When a lid of an outdoor drone dock closes, something on the base must guide it sideways into its place.

- Base: a 1.5 mm steel sheet with a 6.3 mm hole. Heights are taken from its top face; the underside is free for welding.
- Lid: a 2 mm aluminium plate comes down over the part and rests between 10 and 12 mm. Its slot is 9 mm wide and 11 mm long, the length allowing for the lid's swing.
- It must catch a lid that arrives 3 mm to one side, and hold it within 1.5 mm when shut.
- Load: 30 N sideways from wind on the lid.
- It rubs at every closing, in the rain, and paint would wear off.
- 200 a year.

Paint would not last on a rubbing guide, so I turn it from 304 stainless and leave it bare.

The body is 6 mm in diameter, which leaves 1.5 mm either side in the 9 mm slot. It keeps its full diameter up to 13 mm, just past the top of the lid's plate at 12, so the shut lid never rests on the taper. From there a cone runs up to a 2 mm tip at 20 mm. In the slot's width the tip leaves 3.5 mm each way, enough for a lid that is 3 mm out.

The pin goes in from below. A flange 19 mm across and 2 mm thick lies against the sheet's underside, holds the pin square and takes the weld out of sight. The body stands clear in its hole, so it bends from the flange, 1.5 mm below the sheet's top. With 30 N at 11 mm the lever is 12.5 mm, and the body sees 375 N mm / 21 mm³ = 18 N/mm², far below the 190 N/mm² at which 304 may yield.

The part in FreeCAD (millimetres):

```python
"""Locating pin."""

import FreeCAD as App
import Part
from FreeCAD import Vector

STEEL = 1.5
PIN_D, PIN_H, PIN_POINT, PIN_FLANGE = 6, 20, (2, 7), (19, 2)  # locating pin


def turned(profile):
    """A profile of (radius, z) revolved about z."""
    points = [Vector(r, 0, z) for r, z in profile]
    face = Part.Face(Part.makePolygon(points + points[:1]))
    return face.revolve(Vector(0, 0, 0), Vector(0, 0, 1), 360)


r = PIN_D / 2
pin = turned([(0, -STEEL - PIN_FLANGE[1]), (PIN_FLANGE[0] / 2, -STEEL - PIN_FLANGE[1]), (PIN_FLANGE[0] / 2, -STEEL),  # welded under the sheet, whose top face is z = 0
              (r, -STEEL), (r, PIN_H - PIN_POINT[1]), (PIN_POINT[0] / 2, PIN_H), (0, PIN_H)])

result = pin
Part.show(result)
```
